We need a frame over a mower's height mechanism, inside the dry chassis. Datum: the blade axis, x forward, y left, z from the ground.

It steadies two 6 mm rods at (0, ±39) that end at z 212, and an 8 mm dial shaft at (53, −65.5). It also holds an M8 x 16 ball plunger at (66.4, −52.1), which presses on the dial gear's top face at z 137 with up to 30 N. The chassis offers posts with tops at z 137.3, at (37.3, 53.2), (−65, 0), (−16.8, −62.8) and (56.3, −32.5). The dial gear and a larger gear ring, 60 mm in radius, lie loose beside them and mustn't climb.

Within a radius of 53 the mechanism moves up to z 204, and the motor's lead loops up through the middle. The lid is at z 227. Quantity: 60,000 yearly.

With small loads in a dry place, glass-filled polypropylene is enough, and one moulding replaces a plate and four pillars. The plate is 3 mm thick at z 205, 1 mm above the moving parts, with a hole of about 52 mm in a raised collar for the lead.

Four hollow legs, 16 mm across at the foot, stand on the posts. Each is open from above for a screw through its foot. The feet overlap the gears' edges with 0.3 mm to spare and keep them down.

The plunger sits in a fifth post, in a hole tapped M8. Alone, that post would hang from the plate and lift under 30 N, so a web ties it to the leg 22 mm away. The web is 3 mm thick at the plate and, with its draft, 1.75 mm at the foot. The spring then gives, and the frame doesn't.

One rod has a round 6.05 mm hole and the other a slot, so their spacing may vary. Both holes are closed on top, which keeps the rods in. The shaft runs in 8.25 mm.

The part in CadQuery (millimetres):

```python
"""Bridge. Holds the rods' tops, the dial shaft and the detent, in a hole tapped M8; its feet keep the gear ring and the dial gear down."""

import math
import cadquery as cq

DISC_X = -99
DIAL = (-46, -65.5)
CLEAR_35 = 4
ROOT_R = 0.8
WALL = 3
ROD_R = 39
ROD_D = 6
ROD_Z = (130, 212)
HEIGHT_GEAR_Z = (129, 137)
DIAL_OFFSET = (DIAL[0] - DISC_X, DIAL[1])
BRIDGE_Z, BRIDGE_LEGS, DETENT_R, DETENT_AT = 205, [(65, 55), (65, 180), (65, 255), (65, 330)], 19, 45
DETENT_WEB_T = 3  # ties the detent's post to the last leg, which takes the plunger's push into the chassis
PLUNGER_SIZE = (8, 16)
FOOT_Z = HEIGHT_GEAR_Z[1] + 0.3
DIAL_SHAFT_D = 8


def polar(r, angle, at=(0, 0)):
    return at[0] + r * math.cos(math.radians(angle)), at[1] + r * math.sin(math.radians(angle))


def slope(degrees):
    return math.tan(math.radians(degrees))


def turned(profile, at=(0, 0)):
    """A profile of (radius, z), revolved about an upright axis."""
    return cq.Workplane("XZ", origin=(at[0], at[1], 0)).polyline(profile).close().revolve(360, (0, 0, 0), (0, 1, 0))


def post(d, z0, z1, at=(0, 0), draft=1.0):
    """A round boss or hole, d across at z0, that narrows toward z1."""
    return turned([(0, z0), (d / 2, z0), (d / 2 - abs(z1 - z0) * slope(draft), z1), (0, z1)], at)


def rod(d, z0, z1, at=(0, 0)):
    return cq.Workplane("XY", origin=(at[0], at[1], z0)).circle(d / 2).extrude(z1 - z0)


def rib(a, b, thick, z0, z1, draft=0.6):
    """A web from a to b that stands on z1 and widens to its full size at z0."""
    length, lean = math.dist(a, b), abs(z1 - z0) * slope(draft)
    plane = cq.Plane(
        origin=((a[0] + b[0]) / 2, (a[1] + b[1]) / 2, z1),
        xDir=(b[0] - a[0], b[1] - a[1], 0),
        normal=(0, 0, 1),
    )
    return (
        cq.Workplane(plane)
        .rect(length - 2 * lean, thick - 2 * lean)
        .workplane(offset=z0 - z1)
        .rect(length, thick)
        .loft(ruled=True)
    )


def tube(outer, inner, z0, z1, at=(0, 0), draft=1.0):
    """A hollow boss that stands on z0: its outside narrows toward z1, and its hole toward z0."""
    lean = abs(z1 - z0) * slope(draft)
    return turned([(inner / 2 - lean, z0), (outer / 2 + lean, z0), (outer / 2, z1), (inner / 2, z1)], at)


DETENT = polar(DETENT_R, DETENT_AT, DIAL_OFFSET)

top, rod_top, legs = BRIDGE_Z + WALL, ROD_Z[1] + 0.3, [polar(*leg) for leg in BRIDGE_LEGS]
plan = [(52, 72, 14), (-16, 62, 30), (-84, 0, 14), (-29, -76, 14), (62, -82, 14), (83, -48, 14)]

# The plate, with its corners rounded
bridge = cq.Workplane("XY", origin=(0, 0, BRIDGE_Z)).polyline([(x, y) for x, y, _ in plan]).close().extrude(WALL)
for x, y, r in plan:
    bridge = bridge.edges(cq.selectors.NearestToPointSelector((x, y, BRIDGE_Z + WALL / 2))).fillet(r)

# Legs, the detent's post and its web
for at in legs:
    bridge = bridge.union(post(16, FOOT_Z, BRIDGE_Z + 1, at, -0.8))
bridge = bridge.union(post(13.6, FOOT_Z, BRIDGE_Z + 1, DETENT, -0.8))
bridge = bridge.union(rib(legs[-1], DETENT, DETENT_WEB_T, BRIDGE_Z + 1, FOOT_Z, 0.52))
# The web's upright corners are the only curved edges between the feet and the plate
bridge = (
    bridge.edges()
    .filter(lambda e: e.geomType() != "LINE" and FOOT_Z + 5 < e.Center().z < BRIDGE_Z - 5)
    .fillet(ROOT_R)
)

# Bosses on top
for side in (-1, 1):
    bridge = bridge.union(post(11, top - 1, rod_top + 2.4, (0, side * ROD_R)))
bridge = bridge.union(post(13.4, top - 1, top + 6, DIAL_OFFSET))
bridge = bridge.union(tube(56.6, 52, top - 1, top + 6))

# Roots of all legs and bosses: the inner outlines of the plate's two faces
roots = [
    edge
    for face in bridge.faces("|Z").vals()
    if BRIDGE_Z - 1 < face.Center().z < top + 1
    for wire in face.innerWires()
    for edge in wire.Edges()
]
bridge = bridge.newObject(roots).fillet(1.2)

# Hollow legs, with a screw hole in each foot
for at in legs:
    bridge = bridge.cut(post(11, FOOT_Z + WALL, top + 1, at, -0.8).faces("<Z").edges().fillet(1.2))
    bridge = bridge.cut(rod(CLEAR_35, FOOT_Z - 1, FOOT_Z + 4, at))

# The detent's post
bridge = bridge.cut(post(9, FOOT_Z + 14, top + 1, DETENT, -0.8))
bridge = bridge.cut(rod(PLUNGER_SIZE[0], FOOT_Z - 1, FOOT_Z + 15, DETENT))

# Rods
slot = (
    cq.Workplane("XY", origin=(0, -ROD_R, BRIDGE_Z - 1))
    .rect(ROD_D + 0.05, ROD_D + 0.7)
    .extrude(rod_top - BRIDGE_Z + 1)
    .edges("|Z")
    .fillet(ROD_D / 2 - 0.1)
)
bridge = bridge.cut(rod(ROD_D + 0.05, BRIDGE_Z - 1, rod_top, (0, ROD_R))).cut(slot)  # one rod stands in a slot

# Dial shaft and the middle opening
bridge = bridge.cut(rod(DIAL_SHAFT_D + 0.25, BRIDGE_Z - 1, top + 7, DIAL_OFFSET))
bridge = bridge.cut(post(51.8, top + 1, BRIDGE_Z - 1, draft=0.6))

result = bridge
```
